Halfway along each side of a packing machine, the guard frame needs an upright. That makes 60 a year. Heights are from the floor. The upright carries a top rail, 30 mm deep, whose underside is at 1,865 mm. On each side a middle rail, also 30 mm deep, is welded to it with its centre at 680 mm. A sheet panel covers its outer face from 222 to 700 mm, held by M4 screws at 260 and 680 mm on the centre line. The upright does not touch the floor or the machine's base, and its lower end should stay hidden behind the panel. A person may lean on it with 300 N. The hall is damp; the frame is painted after welding.

The upright is held by the rails at 680 mm and at the top, so a leaning person loads a span of 1,185 mm. At mid-span 300 N gives 89 N m.

Mild steel tube, 30 mm deep to sit flush with the rails, 120 mm wide and with 4 mm walls, takes that at about 8 MPa. The same push at its free lower end would give 12 MPa. It welds readily and takes paint.

It is sawn to 1,630 mm, from 235 mm to the top rail's underside. The lower end is thus 13 mm above the panel's bottom edge and out of sight.

Two M4 threads in the outer wall hold the panel. The 4 mm wall gives them almost six turns, enough for a sheet, so no nuts are needed inside the tube.

The part in FreeCAD (millimetres):

```python
"""Middle stile."""

import FreeCAD as App
import Part
from FreeCAD import Vector

ONE_WALL = 18  # a hole this deep opens one wall of a tube
GUARD_T, GUARD_WALL, STILE_W = 30, 4, 120
STILE_Z, STILE_TOP = 235, 1865
MID_RAIL_H = 40
PANEL_TOP = 700
PANEL_SCREW_ZS = (260, PANEL_TOP - MID_RAIL_H / 2)


def rounded_bar(w, h, r, z, length):
    """A bar up from z, with its long edges rounded."""
    bar = Part.makeBox(w, h, length, Vector(-w / 2, -h / 2, z))
    return bar.makeFillet(r, [e for e in bar.Edges if e.BoundBox.ZLength > length / 2])


def tube(w, h, wall, z, length):
    """A length of hollow section."""
    outside = rounded_bar(w, h, 2 * wall, z, length)
    inside = rounded_bar(w - 2 * wall, h - 2 * wall, wall, z, length)
    return outside.cut(inside)


def make_stile():
    """Heights are from the floor."""
    stile = tube(GUARD_T, STILE_W, GUARD_WALL, STILE_Z, STILE_TOP - STILE_Z)
    # A thread is a hole of its major diameter.
    holes = [
        Part.makeCylinder(4 / 2, ONE_WALL, Vector(GUARD_T / 2, 0, z), Vector(-1, 0, 0))
        for z in PANEL_SCREW_ZS
    ]
    return stile.cut(holes)


result = make_stile()
Part.show(result)
```
